A kick starter's steel pedal needs a grip that a wet boot doesn't slide off. The steel pin is 16 mm across and stands 107 mm out from a 23 mm shoulder; from 6 to 12 mm beyond the shoulder it has a barb that rises to 18.5 mm and tapers back to 16. The grip must go on by hand with soapy water and stay on when the rider kicks with 1,000 N. It sees sun, rain and frost for years. 400 a year are needed, and nothing limits its size but the width of a boot.

Sun and frost point to EPDM, moulded in one piece round a core pin, in a mould that opens in two halves.

The bore is 15.6 mm, so it grips the 16 mm pin all along and stretches over the barb, which then holds it. It is 109 mm deep, 2 mm more than the pin, so the grip seats on the shoulder before the pin meets the closed end. That end is 8 mm thick and covers the steel.

Over a 90 mm boot, 1,000 N on the 16 mm pin is about 0.7 MPa, which a wall of nearly 6 mm and more takes well. The outside swells to 37 mm near the shoulder and about 32.5 mm near the tip, so the boot is kept between them. Three shallow grooves across the middle, 1.25 mm deep, give the sole an edge. The mould parts along the pin, so they come free of it.

The part in CadQuery (millimetres):

```python
"""Pedal rubber."""

import cadquery as cq


def turned(outside):
    """The solid inside a profile; a third number on a point is the radius of the arc that leads to it."""
    profile = cq.Workplane("XZ").moveTo(0, outside[0][1]).lineTo(outside[0][0] / 2, outside[0][1])
    for d, z, *radius in outside[1:]:
        if radius:
            profile = profile.radiusArc((d / 2, z), -radius[0])
        else:
            profile = profile.lineTo(d / 2, z)
    return profile.lineTo(0, outside[-1][1]).close().revolve(360, (0, 0), (0, 1))


RUBBER_L = 117
RIBS = [(30, 30), (56, 31), (82, 29.5)]  # place and diameter at each groove
RUBBER_BORE = 15.6, RUBBER_L - 8
RUBBER = [(33, 0), (37, 2, 2), (35, 4, 2.5), (28, 10, -9), *[p for z, d in RIBS for p in ((d, z - 2.5), (d - 2.5, z - 1), (d - 2.5, z + 1), (d, z + 2.5))],
          (27, RUBBER_L - 11), (31, RUBBER_L - 6, -8), (30, RUBBER_L - 2, 2.5), (14, RUBBER_L, 30)]

bore = cq.Workplane("XY").circle(RUBBER_BORE[0] / 2).extrude(RUBBER_BORE[1])
rubber = turned(RUBBER).cut(bore)

result = rubber
```
